Each propeller blade on our quadcopter swings on a post so that it can fold. You have the post: two per rotor, 1,600 a year.

It stands 23 mm from the rotor axis in a round recess in the motor's bell, 10.85 mm across and 1 mm deep. An M3 thread lies below the recess. Over it goes the blade's eye, 6.2 mm thick with a 6.1 mm bore, then a wave washer that needs 0.5 mm. On top lies a 1.52 mm tie plate that joins both posts; its holes are reamed to 4.5 mm. One M3 screw per post clamps everything except the blade. The eye must stay at least 3 mm clear of the bell's face.

A blade weighs about 25 g, with its centre 105 mm from the axis, and turns at up to 4,800 rpm. Expect rain and grit.

The blade pulls outward with 0.025 × 0.105 × 503² = 660 N. A post held only at its foot would have to take that as a lever of about 8 mm on one M3 screw. So it is held at both ends: the tie plate takes well over half, and hands it to the opposite blade, which pulls just as hard.

I turn it from 7075-T6 bar and anodise it. The foot is 10.8 mm across and 5 mm high; 1 mm sinks into the bell, and the eye stands 4 mm clear. The shank is 5.9 mm, with 0.2 mm of play in the eye.

From foot to upper shoulder it measures 6.7 mm, just eye plus washer, so the screw can't pinch the blade. The spigot above is 4.48 mm and ends 0.1 mm below the plate's top. The screw head therefore clamps the plate on the shoulder. A 3.1 mm bore lets the screw through.

CAD program (CadQuery, mm):

```python
"""Pivot post."""

import cadquery as cq

POST_H = 5
EYE_T = 6.2
WAVE_T = 0.5
HUB_PLATE_T = 1.52
POST_L = POST_H + EYE_T + WAVE_T
POST_FOOT_R = 5.4
POST_SPIGOT_D = 4.5
POST_TOP = POST_L + HUB_PLATE_T - 0.1
POST_BORE = 3.1
POST_OUTSIDE = [
    (2.05, POST_TOP),
    (POST_SPIGOT_D / 2 - 0.01, POST_TOP - 0.2),
    (POST_SPIGOT_D / 2 - 0.01, POST_L),
    (2.95, POST_L),
    (2.95, POST_H),
    (POST_FOOT_R, POST_H),
    (POST_FOOT_R, 0),
]

post = (
    cq.Workplane("XZ")
    .polyline([(POST_BORE / 2, POST_TOP), *POST_OUTSIDE, (POST_BORE / 2, 0)])
    .close()
    .revolve(360, (0, 0, 0), (0, 1, 0))
)

result = post
```
